A nut joins the air hose's tail to a spray gun and is done up by hand; 20,000 are needed a year. The tail has a 6.3 mm shank and a flange 11.3 mm across, whose underside is the datum: a sealing ring lies on the flange, the gun's inlet face comes at 4.5 mm above the datum, and its external G1/4 thread runs from there to 13.5 mm. The next part of the inlet too wide for the nut begins at 21.5 mm, the hose's barbs begin about 5 mm below the datum, and the joint has to hold 6.9 bar.

Fingers need something to grip, and a die-cast nut gets its ribs for nothing at this volume. It is zinc, threaded after casting and nickel plated.

A 2 mm lip with a 6.6 mm hole passes the shank and catches the flange over π/4 × (11.3² − 6.6²) = 66 mm². Air at 6.9 bar pushes on the 10 mm sealing ring with only 54 N. The nut is 16 mm long, from 2 mm below the datum to 14 mm above, so it covers the whole inlet thread and stays clear of the barbs. Its own thread starts 2.2 mm above the lip, in a bore that clears the flange.

The body is about 17 mm across, which leaves 1.9 mm of wall outside the thread. Twelve ribs bring it to 19 mm. Body and ribs are thickest 7 mm from the lower end, where the die parts, and taper both ways from there.

CAD program (FreeCAD, mm):

```python
"""Coupling nut, with its lower end at z = 0 and the datum, the flange's underside, at z = 2."""

import FreeCAD as App
import Part
from FreeCAD import Vector

G14 = (13.157, 1.337)
NUT_L = 16
NUT_LIP = 2
NUT_WAIST = 7
NUT_RIBS = 12
NUT_RIB_R = 8.45
BARB_D = 6.3
THREAD_END = NUT_LIP + 2.2


def turned(points):
    pts = [Vector(r, 0, z) for r, z in points]
    face = Part.Face(Part.makePolygon(pts + [pts[0]]))
    return face.revolve(Vector(0, 0, 0), Vector(0, 0, 1), 360)


def edges_at(shape, z):
    return [e for e in shape.Edges if all(abs(v.Z - z) < 1e-5 for v in e.Vertexes)]


nut = turned([(0, 0), (17 / 2, 0), (17.4 / 2, NUT_WAIST), (17.1 / 2, NUT_L), (0, NUT_L)])
nut = nut.makeFillet(1, edges_at(nut, 0))
nut = nut.makeFillet(0.5, edges_at(nut, NUT_L))

rib = turned([
    (0, 2.6), (0.8 / 2, 2.6), (2.1 / 2, 3.6), (2.3 / 2, NUT_WAIST),
    (2.1 / 2, 10.8), (0.8 / 2, 11.6), (0, 11.6),
])
rib.translate(Vector(NUT_RIB_R, 0, 0))
ribs = [
    rib.rotated(Vector(0, 0, 0), Vector(0, 0, 1), i * 360 / NUT_RIBS)
    for i in range(NUT_RIBS)
]
nut = nut.multiFuse(ribs).removeSplitter()

nut = nut.cut(Part.makeCylinder((BARB_D + 0.3) / 2, NUT_L))
nut = nut.cut(Part.makeCylinder(11.8 / 2, NUT_L - NUT_LIP, Vector(0, 0, NUT_LIP)))
nut = nut.cut(Part.makeCylinder(G14[0] / 2, NUT_L - THREAD_END, Vector(0, 0, THREAD_END)))

result = nut
Part.show(result)
```
